Two upright plates carry everything on a 295 kg tracked slope mower. Datum: x rearward from the front axle, z up from the ground, in mm.

- The track beam's top sheet (z 212 to 216) butts against the outside from x 65 to 826 and is welded above and below.
- A rear plate closes the end at x 826, up to z 576.
- The cage rail's underside passes z 494 at x 383 and rises 12° rearward; 4 mm pads lie between.
- Nose sheets meet the plate along lines from (100, 386) to (−14, 403) and to (−75, 256).
- Lift pivot bosses, 42 in diameter, sit at x 63 and 450, z 292, each with a 96 mm pad on the inside.
- A 62 mm pilot and an upright cross of four M8 on a 95 mm circle enter the gearbox inside, at (578, 411). Its stay takes an M10 at (460, 411).
- Peak drive torque is 230 N m.
- Outdoor use; 600 a year.

Everything that meets this plate is either welded to it or passes through it, so it can stay flat: 4 mm S235, laser cut, powder coated after welding. The laser puts all the bores in one blank, which keeps pivots and drive in line.

The foot is at z 204, 8 mm under the beam's sheet, which leaves room for the lower weld. The top edge follows the cage rail 4 mm below it, and the front edges follow the nose sheets.

The bosses get 42.4 mm holes and the pilot 63.5 mm, so the gearbox is centred by the pilot and not by the wall. At 230 N m, each M8 on its 47.5 mm radius takes 1.2 kN. That is 38 MPa on the 4 mm edge of its hole.

Two 24 × 6 mm slots, 33 mm above and below the rear pivot, let its pad be plug-welded from outside.

The model, in build123d:

```python
"""Side wall, drawn lying flat: x is the brief's x, y is the brief's z, and the thickness runs along z."""

import math
from build123d import *

SIDES = (-1, 1)  # below and above the rear pivot
SPROCKET_X = 578
SPROCKET_Z = 411
PILOT_HOLE = 63.5
REDUCER_PCD = 95
STAY_BOLT_X = 460
WALL_T = 4
WALL_FOOT = 204
WALL_END = 826
WALL_NOSE, WALL_BROW, WALL_KNEE_X, WALL_SILL = (-75, 256), (133, 411), 172, (112, 405)
REAR_Z = (236, 576)
CHEEK_ROOT = (100, 386)
CHEEK_KNEE = (-14, 403)
CAGE_AT, CAGE_SLOPE, CAGE_GAP = (383, 0, 494), 12, 4
PIVOT_X = (63, 450)
PIVOT_Z = 292
BOSS_D = 42
PLUG_SLOT, PLUG_SLOT_Z = (24, 6), 33  # the rear pivots' pads are also welded through the wall
LOW = (Align.CENTER, Align.CENTER, Align.MIN)
CUT = Mode.SUBTRACT


def sin(degrees):
    return math.sin(math.radians(degrees))


def cos(degrees):
    return math.cos(math.radians(degrees))


def tan(degrees):
    return math.tan(math.radians(degrees))


def polar(r, degrees, about=(0, 0)):
    return about[0] + r * cos(degrees), about[1] + r * sin(degrees)


def outline(*corners):
    """A face through corners (x, y) or (x, y, radius)."""
    face = Face(Wire.make_polygon([c[:2] for c in corners]))
    for x, y, r in (c for c in corners if len(c) > 2):
        face = face.fillet_2d(r, [face.vertices().sort_by_distance((x, y, 0))[0]])
    return face if face.normal_at().Z > 0 else -face


def holes(d, points, z0=-1, z1=30):
    with Locations(*[(x, y, z0) for x, y in points]):
        Cylinder(d / 2, z1 - z0, align=LOW, mode=CUT)


def rail_line(x):
    """Height of the wall's top edge under the cage."""
    return CAGE_AT[2] + (x - CAGE_AT[0]) * tan(CAGE_SLOPE) - CAGE_GAP / cos(CAGE_SLOPE)


REDUCER_HOLES = [polar(REDUCER_PCD / 2, a) for a in range(0, 360, 90)]

with BuildPart() as wall:
    with BuildSketch():
        add(outline((-53, WALL_FOOT), (WALL_END, WALL_FOOT), (WALL_END, REAR_Z[1]), (785, rail_line(785)),
                    (WALL_KNEE_X, rail_line(WALL_KNEE_X)), WALL_BROW, WALL_SILL, (CHEEK_KNEE[0] + 3, WALL_SILL[1]), CHEEK_KNEE, CHEEK_ROOT, WALL_NOSE))
    extrude(amount=WALL_T)
    holes(BOSS_D + 0.4, [(x, PIVOT_Z) for x in PIVOT_X])
    with BuildSketch():
        with Locations(*[(PIVOT_X[1], PIVOT_Z + s * PLUG_SLOT_Z) for s in SIDES]):
            SlotOverall(*PLUG_SLOT)
    extrude(amount=WALL_T, mode=CUT)
    holes(PILOT_HOLE, [(SPROCKET_X, SPROCKET_Z)])
    holes(9, [(SPROCKET_X + x, SPROCKET_Z + z) for x, z in REDUCER_HOLES])
    holes(11, [(STAY_BOLT_X, SPROCKET_Z)])

result = wall.part
```
